Holds a crawler's battery between its hull floor and its deck. The pack goes in from below.

1. Datum: the middle of the hull's opening, on the floor's inside; x forward, z up. The deck's underside is at z = 41.
2. The pack is 96 × 70 × 35 mm and 0.44 kg, with its middle at x = 11 and its underside at z = 0. Knocks reach 5 g.
3. The opening is 119.2 × 71.2 mm, with a 24 mm round at x = 11, y = ±43 for fingers.
4. A plug hangs from the deck at x = −49. With its mate it reaches down to z = 23. The pack must stay off it.
5. M3 screws come through deck and floor at x = ±69, y = ±28.
6. The 2 mm floor has 9.5 mm holes at x = ±42, y = ±44.5. There a hatch is fixed with M4 thumb screws and must stop at z = −4.
7. Room: x = −93 to +100, y = ±67.
8. 150 a year.

One printed frame does four jobs: it guides the pack, stops it, joins floor to deck and carries the hatch. Its 2.4 mm wall follows the opening, finger pockets included, so dirt that gets past the hatch can't spread sideways into the hull. The pack has 0.6 mm of play a side.

Ledges 6 mm thick at the top stop the pack at z = 35. Two ribs, 3 mm thick and 9 mm deep, keep it out of the plug's space. A 5 g knock puts 11 N on each. The pack's corners are rounded by 5 mm, so it bears near the ribs' tips; with the full 9 mm as lever that makes about 2 MPa at the root, which is little for ASA.

Four posts take M3 inserts from both ends. Four 9 mm bosses reach 4 mm down through the floor, and the hatch lands on them, so its height doesn't depend on how tight the thumb screws are.

It is ASA filament, printed with the ledges on the bed; the bay then opens upward and the bosses come last.

The part in CadQuery (millimetres):

```python
"""Battery cradle. Its wall runs all round the bay and the fingers' pockets. Four bosses reach through the hull; the hatch is screwed down on them, which sets its gasket's squeeze."""

import cadquery as cq

LEAD_IN = 0.5
ROOT_FILLET = 1
WALL = 2
WAIST_Z = 66
GASKET_GAP = 2
CHASSIS_Z = 109
BATTERY, BATTERY_X, BATTERY_Z, BATTERY_PLAY = (96, 70, 35), -8, 68, 0.6
WELL_L, WELL_STOP = 22, (3, 9)  # behind the pack: room for its lead and plug, and for the fingers that pull them
CRADLE_X = BATTERY_X - WELL_L / 2
CRADLE_WALL, POST_D, POST_X, POST_Y, STOP_W, BAY_R = 2.4, 10, 69, 28, 8, 4
FINGER_D, FINGER_ROOM = 24, 20
HATCH_SCREWS = (84, 89)
HATCH_BOSS_D = 9


def grid(length, width, x=0, y=0):
    return [(x + i * length / 2, y + j * width / 2) for i in (-1, 1) for j in (-1, 1)]


def rounded_box(length, width, height, radius):
    """A box that stands on the XY plane, with its upright edges rounded."""
    return cq.Workplane("XY").box(length, width, height, centered=(True, True, False)).edges("|Z").fillet(radius)


POSTS = grid(2 * POST_X, 2 * POST_Y, CRADLE_X)
HATCH_POSTS = grid(*HATCH_SCREWS, CRADLE_X)
BAY = (BATTERY[0] + 2 * BATTERY_PLAY + WELL_L, BATTERY[1] + 2 * BATTERY_PLAY)
FINGERS = [(BATTERY_X - CRADLE_X, k * (BATTERY[1] / 2 + FINGER_ROOM - FINGER_D / 2)) for k in (1, -1)]  # room to grip the battery by its sides
CRADLE_Z = WAIST_Z + WALL
CRADLE_H = CHASSIS_Z - CRADLE_Z

posts, hatch_posts = ([(x - CRADLE_X, y) for x, y in group] for group in (POSTS, HATCH_POSTS))
pack_end, ledge_z, boss_h = WELL_L - BAY[0] / 2, BATTERY_Z + BATTERY[2] - CRADLE_Z, WALL + GASKET_GAP

cradle = (
    rounded_box(BAY[0] + 2 * CRADLE_WALL, BAY[1] + 2 * CRADLE_WALL, CRADLE_H, BAY_R + CRADLE_WALL)
    .pushPoints([(0, -POST_Y), (0, POST_Y)])
    .slot2D(2 * POST_X + POST_D, POST_D)
    .extrude(CRADLE_H)
    .pushPoints([(-HATCH_SCREWS[0] / 2, 0), (HATCH_SCREWS[0] / 2, 0)])
    .slot2D(HATCH_SCREWS[1] + POST_D, POST_D, 90)
    .extrude(CRADLE_H)
    .pushPoints(FINGERS)
    .circle(FINGER_D / 2 + CRADLE_WALL)
    .extrude(CRADLE_H)
)

bay = (
    rounded_box(*BAY, ledge_z, BAY_R)
    .pushPoints(FINGERS)
    .circle(FINGER_D / 2)
    .extrude(ledge_z)
    .edges("|Z")
    .filter(
        lambda e: abs(e.Center().x - FINGERS[0][0]) < FINGER_D / 2
        and abs(abs(e.Center().y) - BAY[1] / 2) < 0.01
    )
    .fillet(2 * ROOT_FILLET)
)
for k in (1, -1):  # two ribs keep the pack out of the well
    rib = rounded_box(WELL_STOP[0], 2 * WELL_STOP[1], ledge_z, 1)
    bay = bay.cut(rib.translate((pack_end - WELL_STOP[0] / 2, k * BAY[1] / 2, 0)))
cradle = cradle.cut(bay)

# the battery stops against a ledge at each end
pack_opening = rounded_box(BAY[0] - WELL_L - 2 * STOP_W, BAY[1], CRADLE_H, BAY_R)
well_opening = rounded_box(WELL_L - 2, BAY[1] - 2 * WELL_STOP[1] - 2, CRADLE_H, BAY_R)
cradle = cradle.cut(pack_opening.translate((WELL_L / 2, 0, ledge_z)))
cradle = cradle.cut(well_opening.translate(((WELL_L - BAY[0]) / 2, 0, ledge_z)))

bay_rim = cradle.faces("<Z").val().innerWires()[0].Edges()
cradle = cradle.newObject(bay_rim).chamfer(LEAD_IN)

bosses = cq.Workplane("XY").pushPoints(hatch_posts).circle(HATCH_BOSS_D / 2).extrude(-boss_h)
cradle = cradle.union(bosses).faces("<Z").edges().chamfer(LEAD_IN)

for z in (0, CRADLE_H):  # for heat-set inserts M3
    cradle = cradle.cut(cq.Workplane("XY", origin=(0, 0, z)).pushPoints(posts).circle(2).extrude(8, both=True))
# for heat-set inserts M4
cradle = cradle.cut(cq.Workplane("XY", origin=(0, 0, -boss_h)).pushPoints(hatch_posts).circle(2.5).extrude(POST_D))

result = cradle
```
